- One of two beams that carry a pool table's slate bed lengthwise.
- Datum: middle of the top face; x along the beam, y toward the table's outside.
- Rests on bolsters 75 mm below the datum, from x = 850 mm outward at both ends.
- Butts against cross beams 75 mm deep at x = ±968. An M12 bolt enters each end, 37.5 mm down.
- Two cross beams, 120 wide and 60 deep, join its inner side at x = ±402, tops flush. Two 5 mm wood screws go down through each into this beam, 35 mm either side of the cross beam's middle, at y = -32.
- M10 levelling screws with 30 mm heads at x = ±340 and ±470, y = 20, turned from below in threaded inserts. 6 mm slate screws at x = ±305 and ±505, y = 20.
- M10 bolts come up from the bolsters at x = ±880, y = -25.
- 445 N at mid-span may add 0.3 mm of sag.
- 600 a year, for heated rooms.

Stiffness over the 1,700 mm between bolsters decides the section. At 75 mm deep and 100 mm wide, beech at 13 GPa would sag 1.0 mm. At 130 mm deep it sags 0.19 mm. The beam is therefore 130 mm deep in its span and tapers to 75 mm between x = 730 and 840, just before the seats.

The cross beams drop into housings 60 mm deep that reach 40 mm in from the inner face. Under them 70 mm of wood remains. The corners are round, for the router.

The leveller holes run right through, so a key reaches the screws from below. Recesses 8 mm deep let their heads start flush.

Screws hold poorly in end grain, so each M12 end bolt pulls on a steel cross dowel. Its 20.5 mm hole is bored from the top, 50 mm from the end. Blind 14 mm holes underneath take threaded inserts for the bolster bolts.

CAD program (CadQuery, mm):

```python
"""Long beam."""

import cadquery as cq

FIT = 0.2  # play in wooden joints
PEDESTAL_X = 950
TIMBER_L = 1020
LONG_L, LONG_W, LONG_H, HAUNCH_X = 1936, 100, 130, (730, 840)  # long beams on edge; they taper to their seats on the bolsters
BEAM_T = 75
MIDDLE_W, MIDDLE_T, SEAT_L, SEAT_R = 120, 60, 40, 10
LONG_Y = (TIMBER_L - LONG_W) / 2
SEAT_Y = LONG_Y - LONG_W / 2
MIDDLE_SCREW_GRID = (70, 2 * SEAT_Y + SEAT_L - 4)
FRAME_BOLT_GRID = (140, 870)
RECESS_D, LEVELLER_SINK = 32, 8  # counterbores for the levellers' heads
TIE_HOLE_D = 14
TIE_HOLE_DEPTH = 75
TIE_NUT, TIE_NUT_IN = (20, 50, 25), 50  # across, length, thread from the inner end; from the beam's end
LEVELLER_Y = 480
LEVELLERS = [(340, LEVELLER_Y), (470, LEVELLER_Y)]
SLATE_SCREWS = [(305, LEVELLER_Y), (505, LEVELLER_Y)]  # each in line with a leveller, so that it bends no slate across
SLATE_L = 804
M10_PILOT = (14, 30)
SLATE_PILOT = (4.2, 34)
MIDDLE_PILOT = (3.5, 34)
NUT_PLAY = 0.5


def local(points):
    """Spots on the table, and their mirror images across its middle, as the beam has them."""
    return [(i * x, y - LONG_Y) for x, y in points for i in (-1, 1)]


def level(z):
    """A workplane at that height, facing up."""
    return cq.Workplane("XY", origin=(0, 0, z))


frame_bolts = [(PEDESTAL_X - FRAME_BOLT_GRID[0] / 2, FRAME_BOLT_GRID[1] / 2)]
middle_screws = [(SLATE_L / 2 + i * MIDDLE_SCREW_GRID[0] / 2, MIDDLE_SCREW_GRID[1] / 2) for i in (-1, 1)]

half = [(HAUNCH_X[0], -LONG_H), (HAUNCH_X[1], -BEAM_T), (LONG_L / 2, -BEAM_T), (LONG_L / 2, 0)]
blank = (
    cq.Workplane("XZ")
    .polyline(half + [(-x, z) for x, z in reversed(half)])
    .close()
    .extrude(LONG_W / 2, both=True)
    .edges("|Y")
    .edges(cq.selectors.BoxSelector(
        (-HAUNCH_X[1] - 1, -LONG_W, -LONG_H - 1),
        (HAUNCH_X[1] + 1, LONG_W, -BEAM_T + 1),
    ))
    .fillet(2 * SEAT_R)
)

middle_seats = (
    level(0)
    .pushPoints(local([(SLATE_L / 2, 0)]))
    .rect(MIDDLE_W + 2 * FIT, 2 * (SEAT_Y + SEAT_L) + 2 * FIT)
    .extrude(-MIDDLE_T)
    .edges("|Z")
    .fillet(SEAT_R)
)

tie_hole = (
    cq.Workplane("YZ", origin=(LONG_L / 2, 0, -BEAM_T / 2))
    .circle(TIE_HOLE_D / 2)
    .extrude(-TIE_HOLE_DEPTH)
)

long_beam = (
    blank
    .copyWorkplane(level(0))
    .pushPoints(local(LEVELLERS))
    .cboreHole(M10_PILOT[0], RECESS_D, LEVELLER_SINK)
    .copyWorkplane(level(-BEAM_T))
    .pushPoints(local(frame_bolts))
    .circle(M10_PILOT[0] / 2)
    .cutBlind(M10_PILOT[1])
    .copyWorkplane(level(0))
    .pushPoints(local(SLATE_SCREWS))
    .hole(*SLATE_PILOT)
    .cut(middle_seats)
    .copyWorkplane(level(-MIDDLE_T))
    .pushPoints(local(middle_screws))
    .hole(*MIDDLE_PILOT)
    .copyWorkplane(level(0))
    .pushPoints([(i * (LONG_L / 2 - TIE_NUT_IN), 0) for i in (-1, 1)])
    .hole(TIE_NUT[0] + NUT_PLAY, BEAM_T / 2 + TIE_NUT[2])
    .cut(tie_hole)
    .cut(tie_hole.mirror("YZ"))
)

result = long_beam
```
